At the end of its stroke a cylinder barrel is turned by 90° while oil presses its gland against the piston. This piece goes between the two.

- Gland: a recess 92 mm in diameter and 4 mm deep, with a 78 mm hole in its floor. The piece must stay in it.
- Piston: a flat steel face, 64 to 97 mm in diameter, kept 2 mm from the gland's end.
- Rod: 70 mm, through the middle. Oil from the rod's side must get past.
- Turning under 55 kN, in oil, with at most 300 N m of drag.
- Standing still under 236 kN in a fault.
- Yearly number: 150.

Steel on steel would gall under 55 kN, so the washer is phosphor bronze, turned from cast tube. It is 6 mm thick: 4 mm in the recess and 2 mm proud.

The rim is 92.09 mm, a light press fit, and chamfered on the side that goes in. The 76 mm bore leaves 3 mm round the rod for oil.

While turning, the face carries 55,000 N on about 1,920 mm², or 29 MPa. With a friction of 0.1 at a mean radius of 42 mm, it drags with 231 N m. In the fault the back face bears about 135 MPa over the recess's floor. That is close to the yield of cast bronze, and is allowed only standing still.

CAD program (build123d, mm):

```python
"""Thrust washer."""

from build123d import *

ROD_D = 70
WASHER_D = 92
WASHER_BORE = ROD_D + 6
WASHER_T = 6
WASHER_OUT = [(WASHER_D - 0.5, 0), (WASHER_D + 0.09, 0.3), (WASHER_D + 0.09, WASHER_T - 0.8), (WASHER_D - 0.8, WASHER_T)]
WASHER_IN = [(WASHER_BORE + 1, 0), (WASHER_BORE, 0.5), (WASHER_BORE, WASHER_T)]


def half_section(outside, inside=None):
    """The face that is revolved: both lists give (diameter, z) from the lower end up."""
    inside = inside or [(0, outside[0][1]), (0, outside[-1][1])]
    with BuildSketch(Plane.XZ) as section:
        Polygon(*[(d / 2, z) for d, z in outside + inside[::-1]], align=None)
    return section.sketch


with BuildPart() as part:
    revolve(half_section(WASHER_OUT, WASHER_IN), Axis.Z)

result = part.part
```
